In a two-stage planetary gearhead this gear takes the first carrier's torque to the second stage. Zero is the rear face of the carrier's web, and heights in mm run forwards. The carrier's hub is 15 across and ends at 6; its bore will be cut to suit your drive end. Three planets, module 0.6, 27 teeth, 20°, thinned by 0.018, sit 13.5 from the axis between 6.5 and 15.5. The ratio needs 18 teeth here. In front, the output's face lies at 15.9, with a blind centre hole 3.2 across and 2.8 deep; a loose 3x6x0.3 washer takes the thrust there and has to be kept on centre. Carrier and gear float together, without a bearing. The torque is 3.2 N m, 9.6 at peak, at 500 rpm, in grease. 1,500 a year.

Each planet presses on this gear with 3.2 / 3 / 0.0054 = 198 N, and 593 N at peak. At the tooth root that is roughly 198 / (9 × 0.6 × 0.31) = 118 MPa, and 354 MPa at peak. Case-hardened 16MnCr5 bears it and gives the flanks a hard skin.

For the drive end I let the teeth run on through the carrier's hub. There the blank is turned down to 10.82 mm, so what remains of the teeth is an 18-tooth spline. One hobbing pass cuts both, and the hub keeps 2.1 mm of wall. The spline is ground on its tips and pressed in lightly: the tips centre it and the flanks drive.

The full teeth are 12 mm across and run from 6 to 15.6 mm, over almost the planets' whole face. In front, a 3 mm stub carries the washer and enters the output's hole with 0.2 mm of play, so the gear can still float.

The part in CadQuery (millimetres):

```python
"""Second sun gear. Its teeth run on, turned down to the pitch circle, as the spline that the first carrier drives."""

import math
import cadquery as cq

LEAD_IN = 0.3
PRESS = 0.02
COVER_H = 8.5
HOUSING_H = 19
FRAME_H = 6.5
HUB_FLOOR = -4.9
NOSE_AND_RING_H = 24.5
FRONT_RING_H = 2.7
OUTPUT_SHOULDER_H = 0.8
SUN_TEETH = 18
PRESSURE_ANGLE = 20
FIRST_PLANET_H = 7
SECOND_MODULE = 0.6
SECOND_THINNING = 0.018
WASHER_T = 0.3
PLANET_END_PLAY = 0.2
SPLINE_H = 6
RETAINER_H = 3
FLOAT = 0.4
SPLINE_D = 10.8
STUB_D = 3
STUB_H = 2.5
OUTPUT_BEARING_H = 5  # crossed rollers, CRBT405A; the tilting moment permitted is 16 N m turning and 28 N m at peak
FIRST_POST_H = FIRST_PLANET_H + 2 * WASHER_T + PLANET_END_PLAY
NOSE_SEAT = NOSE_AND_RING_H - FRONT_RING_H - OUTPUT_BEARING_H
HOUSING_Z = COVER_H
FRAME_Z = HOUSING_Z + HOUSING_H
NOSE_Z = FRAME_Z + FRAME_H
OUTPUT_Z = NOSE_Z + NOSE_SEAT - OUTPUT_SHOULDER_H
RETAINER_Z = FRAME_Z + HUB_FLOOR + WASHER_T + FLOAT
FIRST_CARRIER_Z = RETAINER_Z + RETAINER_H + FIRST_POST_H
SECOND_SUN_TOP = OUTPUT_Z - WASHER_T - FIRST_CARRIER_Z


def polar(radius, angle):
    return radius * math.cos(math.radians(angle)), radius * math.sin(math.radians(angle))


def tip_r(module, teeth):
    return module * (teeth / 2 + 1)


SECOND_SUN_R, SECOND_SUN_H = tip_r(SECOND_MODULE, SUN_TEETH), SECOND_SUN_TOP + STUB_H


def tooth_flank(module, teeth, thinning, root, tip):
    """(radius, degrees from the tooth's middle) along an involute flank; below the base circle it is radial."""
    pressure = math.radians(PRESSURE_ANGLE)
    base = module * teeth / 2 * math.cos(pressure)

    def involute(angle):
        return math.tan(angle) - angle

    def half(r):
        return math.degrees((math.pi / 2 - thinning / module) / teeth + involute(pressure) - involute(math.acos(min(base / r, 1))))

    return [(r, half(r)) for r in (root, base, (base + tip) / 2, tip)]


def toothed(teeth, flank, dip=0):
    """The outline of a wheel with a tooth on +x; the round floor of each gap dips below the flanks."""
    (root, root_half), (tip, _), pitch = flank[0], flank[-1], 360 / teeth
    outline = cq.Workplane("XY").moveTo(*polar(root, -root_half))
    for k in range(teeth):
        middle = k * pitch
        rising = [polar(r, middle - half) for r, half in flank]
        falling = [polar(r, middle + half) for r, half in flank]
        outline = (
            outline.lineTo(*rising[1])
            .threePointArc(rising[2], rising[3])
            .threePointArc(polar(tip, middle), falling[3])
            .threePointArc(falling[2], falling[1])
            .lineTo(*falling[0])
            .threePointArc(polar(root - dip, middle + pitch / 2), polar(root, middle + pitch - root_half))
        )
    return outline.close()


def gear_outline(module, teeth, thinning):
    """Hobbed teeth, drawn a little past the blank, which gives the tips."""
    return toothed(teeth, tooth_flank(module, teeth, thinning, module * (teeth / 2 - 1.05), tip_r(module, teeth) + 0.05), 0.2 * module)


blank = (
    cq.Workplane("XY")
    .circle((SPLINE_D + PRESS) / 2)
    .extrude(SPLINE_H)
    .faces("<Z")
    .edges()
    .chamfer(LEAD_IN)
    .faces(">Z")
    .workplane()
    .circle(SECOND_SUN_R)
    .extrude(SECOND_SUN_TOP - SPLINE_H)
    .faces(">Z")
    .edges()
    .chamfer(LEAD_IN)
    .faces(">Z")
    .workplane()
    .circle(STUB_D / 2)
    .extrude(STUB_H)
    .faces(">Z")
    .edges()
    .chamfer(LEAD_IN)
)
teeth = gear_outline(SECOND_MODULE, SUN_TEETH, SECOND_THINNING).extrude(2 * SECOND_SUN_H, both=True)

result = blank.intersect(teeth)
```
